Please design the visible front of a nursery drawer; each chest has three, so 6,000 a year. Datum: middle of its rear face, level with the drawer box's lower edge.

The box behind it: two sides, 12 thick, centred at x ±366.3, with cam-bolt bores at z 48 and 112 and a 6 mm dowel hole at z 80. A 3 mm floor, 731.6 wide, has its underside at z 14 and reaches 5.5 into this part. A strip under the floor has 6 mm dowel holes at x ±16, z 8.

The drawer closes into an opening 770 wide between 15 mm walls, whose front edges lie in the plane of the datum. Nothing else stops it. Keep between z -30 and +213.

Two wooden pulls, 20 thick, are centred at x ±208, each on two screws 32 apart. A climbing child may put 270 N on the open drawer's front. Small hands reach all its edges.

The front has to stop the drawer, so it is wider than the opening: 776, which laps each wall by 3 mm. It is 228 high, from z -18 to 210, in 15 mm MDF, routed and painted. The four edges around its face and the four corners are rounded at 3 mm for small hands, and the four rear edges, which they reach too, at 1 mm. The rear rounding takes 1 mm of each lap, so 2 mm bears flat on each wall; a front 774 wide would leave only 1 mm.

A groove 3.5 wide and 6 deep takes the floor. It is 736 long, so its ends are hidden behind the box sides.

Four 5 mm pilots, 12 deep, take the cam bolts that pull the box tight; 3 mm of board remains in front. Dowels carry the downward load. With 270 N shared by the two side dowels alone, each sees 135 N over 28 mm², or 4.8 MPa.

The pulls sit at mid-height, z 96. Their 4 x 30 screws come through from behind, countersunk, and reach 15 mm into the wood, so no screw shows from the front.

The model, in OpenSCAD:

```openscad
// Drawer front.

$fn = 96;

WIDTH = 800;
PANEL = 15;
OPENING = WIDTH - 2 * PANEL;
DOWEL_D = 6;
DOWEL_IN = 8;
BOLT_PILOT = 5;
BOLT_IN = 11;
SCREW_D = 4;
SCREW_PLAY = 0.5; // of a wood screw in its clearance hole
SPARE = 1; // blind holes run on past what goes into them
FRONT_W = 776;
FRONT_H = 228;
FRONT_R = 3; // around the face and at the corners
REAR_R = 1; // leaves 2 mm flat on each wall
PULL_X = 208;
PULL_SCREWS = 32; // between a pull's two screws
BOARD = 12;
BOX_UP = 18;
GROOVE_Z = 14;
GROOVE_W = 3.5;
GROOVE_D = 6;
BOX_JOINT_ZS = [48, 112]; // cam bolts, and a dowel between them
BOX_DOWEL_Z = 80;
STIFFENER_DOWELS = 32;
RUNNER_GAP = 12.7;
BOX_W = OPENING - 2 * (RUNNER_GAP + BOARD);
BOARD_X = (BOX_W + BOARD) / 2;
GROOVE_L = BOX_W + 2 * GROOVE_D + GROOVE_W; // in the front, where it stops short of the ends
PULL_Z = FRONT_H / 2 - BOX_UP;
HANDS = [-1, 1]; // left, right
PULL_SCREW_XS = [for (hand = HANDS, end = HANDS) hand * PULL_X + end * PULL_SCREWS / 2];
STIFFENER_XS = [-STIFFENER_DOWELS / 2, STIFFENER_DOWELS / 2];
STIFFENER_Z = GROOVE_Z - BOARD / 2;
EPS = 0.01; // cutters overlap the faces they open

// Points on the back face, as [x, z]
FRONT_DOWELS = concat(
    [for (x = STIFFENER_XS) [x, STIFFENER_Z]],
    [for (hand = HANDS) [hand * BOARD_X, BOX_DOWEL_Z]]
);
FRONT_BOLTS = [for (hand = HANDS, z = BOX_JOINT_ZS) [hand * BOARD_X, z]];

// Places children on the back face, with their z running into the panel
module on_back(point) {
    translate([point[0], 0, point[1]])
        rotate([90, 0, 0])
            children();
}

module hole(d, depth) {
    translate([0, 0, -EPS])
        cylinder(d = d, h = depth + EPS);
}

module csk_hole(d, csk_d) {
    hole(d, PANEL + EPS);
    // 90 degree countersink
    translate([0, 0, -EPS])
        cylinder(r1 = csk_d / 2 + EPS, r2 = 0, h = csk_d / 2 + EPS);
}

module groove() {
    hull()
        for (hand = HANDS)
            on_back([hand * (GROOVE_L - GROOVE_W) / 2, GROOVE_Z + GROOVE_W / 2])
                hole(GROOVE_W, GROOVE_D);
}

// One rounded corner of the panel, from its face up to its back
module corner() {
    step = 360 / $fn;
    rotate_extrude()
        polygon(concat(
            [for (a = [-90 : step : 0]) [0, FRONT_R] + FRONT_R * [cos(a), sin(a)]],
            [for (a = [0 : step : 90]) [FRONT_R - REAR_R, PANEL - REAR_R] + REAR_R * [cos(a), sin(a)]],
            [[0, PANEL]]
        ));
}

module panel() {
    hull()
        for (hand = HANDS, z = [FRONT_R, FRONT_H - FRONT_R])
            translate([hand * (FRONT_W / 2 - FRONT_R), -PANEL, z - BOX_UP])
                rotate([-90, 0, 0])
                    corner();
}

module front() {
    difference() {
        panel();
        groove();
        for (point = FRONT_BOLTS)
            on_back(point) hole(BOLT_PILOT, BOLT_IN + SPARE);
        for (point = FRONT_DOWELS)
            on_back(point) hole(DOWEL_D, DOWEL_IN + SPARE);
        for (x = PULL_SCREW_XS)
            on_back([x, PULL_Z]) csk_hole(SCREW_D + SCREW_PLAY, 2 * SCREW_D);
    }
}

front();
```
